- Cools two power units that sit inside a mower's sealed cabinet, from outside its 2 mm wall.
- Datum: the lower unit's centre, on the wall's outer face. The upper unit's centre is 97 mm above it.
- Behind each unit the wall has a window 96 × 71 mm. A soft thermal pad, 95 × 70 × 1 mm, goes there and should be squeezed by a quarter. The units' backs are flush with the wall's inner face.
- Each unit has four M5 threads, 120 mm apart across. Vertically they are 75 mm apart on the lower unit and 65 mm on the upper.
- A 120 mm square fan, 25 mm thick, blows at the wall, centred 63 mm up. Its four holes are 105 mm apart.
- Free area on the wall: 150 mm wide, centred across, and 210 mm high, from 69 mm below the datum to 141 mm above.
- Heat: 200 W and 75 W at worst, in air of 40 °C. The units' bases may reach 85 °C.
- Dust, grass, hosing. 600 a year.

There are 45 K to spend on 275 W, pads included, so the sink itself should stay well under 0.16 K/W. A plain plate can't do that in this area, and closely set fins under the fan can.

I saw 192 mm lengths from a 6063 comb profile. It has a base 140 mm wide and at least 9.25 mm thick, of which milling leaves 8 mm, and 20 fins, 1.5 mm thick and 34 mm high, at a pitch of 5 mm. Their flanks give 20 × 2 × 34 × 192 mm = 0.26 m². I expect about 0.11 K/W with the fan, or 30 K, still to be tested.

The pads must end up 0.75 mm thick in a 2 mm wall, so the back is milled down round two plinths, 1.25 mm high, that stand in the windows. Neutral-cure silicone round the sink's edge, under the M5 heads and in the M4 threads, which run right through the base, keeps the hose's water out of the windows.

The fins take only the middle 96.5 mm. The flanges beside them carry the M5 clearance holes and the fan's M4 threads, where a straight driver reaches. Black anodising resists the weather. The 3.5 mm gaps will need blowing out.

The part in CadQuery (millimetres):

```python
"""Heat sink. x points out from the wall's outer face, y runs across from the middle, and z is the height in the mower: the lower unit's centre is at z = 487."""

import cadquery as cq

SIDES = {-1: "right", 1: "left"}
CLEAR = {3: 3.2, 5: 5.5, 6: 6.6, 8: 9, 10: 11, 12: 13, 16: 17}  # clearance holes
SHEET_T = 2
SINK_Y, SINK_Z, SINK_W, SINK_BASE, FINS, FIN = 142, (434, 626), 140, 8, 20, (5, 1.5, 34)  # a fin's pitch, thickness and height
THERMAL_PAD = (95, 70, 1)
PAD_SQUEEZE = 0.25
PLINTH_H, PLINTH_R = SHEET_T - THERMAL_PAD[2] + PAD_SQUEEZE, 4
FAN = (120, 25, 105)
FAN_Z = 550
UNITS = {"Traction controller": ([(s * SINK_Y, 487) for s in SIDES], (132, 95, 50)), "Charge regulator": ([(-SINK_Y, 584)], (132, 85, 55)), "Converter": ([(SINK_Y, 584)], (132, 85, 30))}
COOLED = ("Traction controller", "Charge regulator", "Converter")
PLINTH_Z = sorted({z for name in COOLED for _, z in UNITS[name][0]})


def unit_screws(size):
    """The screws of a cooled unit, from its middle: one in each corner."""
    return [(u * (size[0] / 2 - 6), v * (size[1] / 2 - 10)) for u in SIDES for v in SIDES]


def unit_holes(names):
    return [(y - u, z + v) for name in names for y, z in UNITS[name][0] for u, v in unit_screws(UNITS[name][1])]


SINK_HOLES = [(y - SINK_Y, z) for y, z in unit_holes(COOLED) if y > 0]
FAN_SCREWS = [(u * FAN[2] / 2, FAN_Z + v * FAN[2] / 2) for u in SIDES for v in SIDES]


def make_heat_sink():
    # about 0.11 K/W expected with its fan, still to be tested
    height = SINK_Z[1] - SINK_Z[0]
    base = cq.Workplane("XY", origin=(0, 0, SINK_Z[0])).box(SINK_BASE, SINK_W, height, centered=(False, True, False))
    fins = (
        cq.Workplane("XY", origin=(SINK_BASE + FIN[2] / 2, 0, SINK_Z[0]))
        .rarray(1, FIN[0], 1, FINS)
        .rect(FIN[2], FIN[1])
        .extrude(height)
    )
    plinths = (
        cq.Workplane("YZ")
        .pushPoints([(0, z) for z in PLINTH_Z])
        .rect(THERMAL_PAD[0], THERMAL_PAD[1])
        .extrude(-PLINTH_H)
        .edges("|X")
        .fillet(PLINTH_R)
    )
    unit_bores = cq.Workplane("YZ").pushPoints(SINK_HOLES).circle(CLEAR[5] / 2).extrude(SINK_BASE)
    fan_bores = cq.Workplane("YZ").pushPoints(FAN_SCREWS).circle(4 / 2).extrude(SINK_BASE)
    return base.union(fins).union(plinths).cut(unit_bores).cut(fan_bores)


result = make_heat_sink()
```
